This piece joins one arm of a delivery hexacopter to its hub. We need 300 a year, six per aircraft.

Take the datum at mid-height of the hub, on the arm's line, with x outboard and z up. Two flat plates, each 1.5 mm thick, have their inner faces at z = ±17. Each has four 3.4 mm holes at x = ±11, y = ±15.5.

An aluminium tube of 25 mm outside diameter passes through the datum, rising 5° outboard. It ends 15 mm inboard of the datum, where its wires come out. It is to be bonded, and a 3.1 mm hole in its +y side at x = 0 is there for a safety key.

The worst load is a hard landing: 94 N upward, 305 mm outboard. A parachute line can also pull the tube up with 358 N, 41 mm outboard. The piece sits inside a shell that keeps off most rain. Every gram counts.

The landing gives 94 × 305 = 28.7 N m. Plates 34 mm apart turn that into about 840 N in each sheet, or 210 N per screw, which M3 takes easily.

I mill the block from 6061-T6. It needs real threads and a true bore, and 300 a year pays for no casting tool. Both faces are tapped square, then the block is tilted 5° for the 25.1 mm bore, which leaves 0.05 mm all round for adhesive.

The body is 30 × 31 × 34 mm, with an 8 mm post round each screw line, so metal stands where the threads are. Beside the bore the wall is just under 3 mm. A 14 × 20 mm window from top to bottom removes metal between the screws. The threads are 8 mm deep, enough for an M3 × 8 screw through the plate. One tapped hole in the +y side takes the key screw, which holds the tube if the bond fails.

The model, in CadQuery:

```python
"""Root block."""

import cadquery as cq

DIHEDRAL = 5
HUB_GAP = 34
BLOCK_L, BLOCK_W, BLOCK_POST, BLOCK_CORNER = 30, 31, 8, 4.5
BLOCK_PITCH, BLOCK_WINDOW = (22, 31), (14, 20)
BOND_GAP = 0.1
STUB_D = 25

# plan outline: straight sides running into a round post at each corner
x_out, x_post, y_side = BLOCK_L / 2, BLOCK_PITCH[0] / 2, BLOCK_W / 2
x_in, y_top = x_post - BLOCK_POST / 2, y_side + BLOCK_POST / 2

block = (
    cq.Workplane("XY")
    .moveTo(x_out, -y_side)
    .lineTo(x_out, y_side)
    .threePointArc((x_post, y_top), (x_in, y_side))
    .lineTo(-x_in, y_side)
    .threePointArc((-x_post, y_top), (-x_out, y_side))
    .lineTo(-x_out, -y_side)
    .threePointArc((-x_post, -y_top), (-x_in, -y_side))
    .lineTo(x_in, -y_side)
    .threePointArc((x_post, -y_top), (x_out, -y_side))
    .close()
    .extrude(HUB_GAP / 2, both=True)
    .edges("|Z")
    .filter(lambda e: abs(e.Center().x) < x_post)
    .fillet(BLOCK_CORNER)
)

window = cq.Workplane("XY").box(*BLOCK_WINDOW, HUB_GAP).edges("|Z").fillet(BLOCK_CORNER)
stub = (
    cq.Workplane("XY")
    .circle((STUB_D + BOND_GAP) / 2)
    .extrude(BLOCK_L, both=True)
    .rotate((0, 0, 0), (0, 1, 0), 90 - DIHEDRAL)
)
block = block.cut(window).cut(stub)

for side in (">Z", "<Z"):
    block = (
        block.faces(side)
        .workplane(origin=(0, 0, 0))
        .rarray(*BLOCK_PITCH, 2, 2)
        .cboreHole(2.5, 3, 8, depth=10)
    )

y_start = BLOCK_WINDOW[1] / 2 + 1
cross_hole = (
    cq.Workplane("XZ", origin=(0, y_start, 0))
    .circle(3 / 2)
    .extrude(-(BLOCK_W - y_start))
)

result = block.cut(cross_hole)
```
